We have an air passage that turns a corner inside an aluminium housing, and the drilling seat above the corner needs closing. The seat is tapped M5 x 0.8 with full thread to 6.4 mm below the face. The passage enters its side from 6.5 mm down and must stay open. At the bottom is a 0.5 mm throttle hole that a user may want to clean, so the closure has to come out with ordinary tools and go back airtight.

A bought sealing washer, 7 mm outside, 5 inside and 0.5 thick when tight, lies on the face. Pressure is 0.6 MPa, at -10 to 60 °C. Up to 3 mm may stand above the washer. We need 5,000 a year.

Air pushes on the M5 thread with only 0.6 x 19.6 = 12 N, so what matters is that the head always tightens on the washer. The shank is 5.5 mm long. Less the washer, it ends 5 mm down, short of the last full thread at 6.4 and clear of the passage at 6.5.

Under the head a 4.9 mm collar, as thick as the washer, centres it. Behind that a 0.8 mm relief lets the thread run out without holding the head off.

The head is a 7 mm hexagon, 2.3 mm high, with a slot 1.2 mm wide and deep, so either a spanner or a screwdriver will open it.

Free-cutting brass from hexagon bar needs only turning, threading and slotting. It does not gall in the aluminium thread, and nickel plating keeps it from tarnishing.

The part in OpenSCAD (millimetres):

```openscad
// Plug. Z points out of the housing; z = 0 is the head's underside, 0.5 above the housing's face once tight.

$fn = 96;

PORT_M = 5;
PLUG_AF = 7;
PLUG_CORNERS = 7.7;
PLUG_HEAD = 2.3;
PLUG_TOP_D = 6.2;
PLUG_CROWN = 1;
PLUG_CROWN_R = 2;
PLUG_UNDER = 0.2;
PLUG_SLOT_W = 1.2;
PLUG_SLOT_DEPTH = 1.2;
PLUG_L = 5.5;
PLUG_RELIEF_D = 3.9;
PLUG_RELIEF_W = 0.8;
PLUG_POINT = 0.5;
PLUG_COLLAR_D = PORT_M - 0.1;  // centres the sealing washer
GASKET_T = 0.5;
PLUG_THREAD_AT = GASKET_T + PLUG_RELIEF_W;
EPS = 0.01;

// The arc that blends the head's corners into its top: radius, height.
function plug_crown(steps = 16) =
    let (
        low = [PLUG_CORNERS / 2, PLUG_HEAD - PLUG_CROWN],
        high = [PLUG_TOP_D / 2, PLUG_HEAD],
        chord = high - low,
        inward = [-chord[1], chord[0]] / norm(chord),
        centre = (low + high) / 2 + inward * sqrt(pow(PLUG_CROWN_R, 2) - pow(norm(chord) / 2, 2)),
        from = atan2(low[1] - centre[1], low[0] - centre[0]),
        to = atan2(high[1] - centre[1], high[0] - centre[0])
    )
    [for (i = [0:steps])
        let (a = from + (to - from) * i / steps)
        i == 0 ? low : i == steps ? high : centre + PLUG_CROWN_R * [cos(a), sin(a)]];

module plug_profile() {
    polygon(concat(
        [
            [0, PLUG_HEAD],
            [0, -PLUG_L],
            [PORT_M / 2 - PLUG_POINT, -PLUG_L],
            [PORT_M / 2, PLUG_POINT - PLUG_L],
            [PORT_M / 2, -PLUG_THREAD_AT],
            [PLUG_RELIEF_D / 2, -PLUG_THREAD_AT],
            [PLUG_RELIEF_D / 2, -GASKET_T],
            [PLUG_COLLAR_D / 2, -GASKET_T],
            [PLUG_COLLAR_D / 2, 0],
            [PLUG_AF / 2, 0],
            [PLUG_CORNERS / 2, PLUG_UNDER]
        ],
        plug_crown()
    ));
}

module plug() {
    difference() {
        intersection() {
            rotate_extrude() plug_profile();
            cylinder(r = PLUG_AF / 2 / cos(30), h = 2 * (PLUG_L + EPS), center = true, $fn = 6);
        }
        translate([-PLUG_SLOT_W / 2, -PLUG_CORNERS / 2, PLUG_HEAD - PLUG_SLOT_DEPTH])
            cube([PLUG_SLOT_W, PLUG_CORNERS, PLUG_SLOT_DEPTH + EPS]);
    }
}

plug();
```
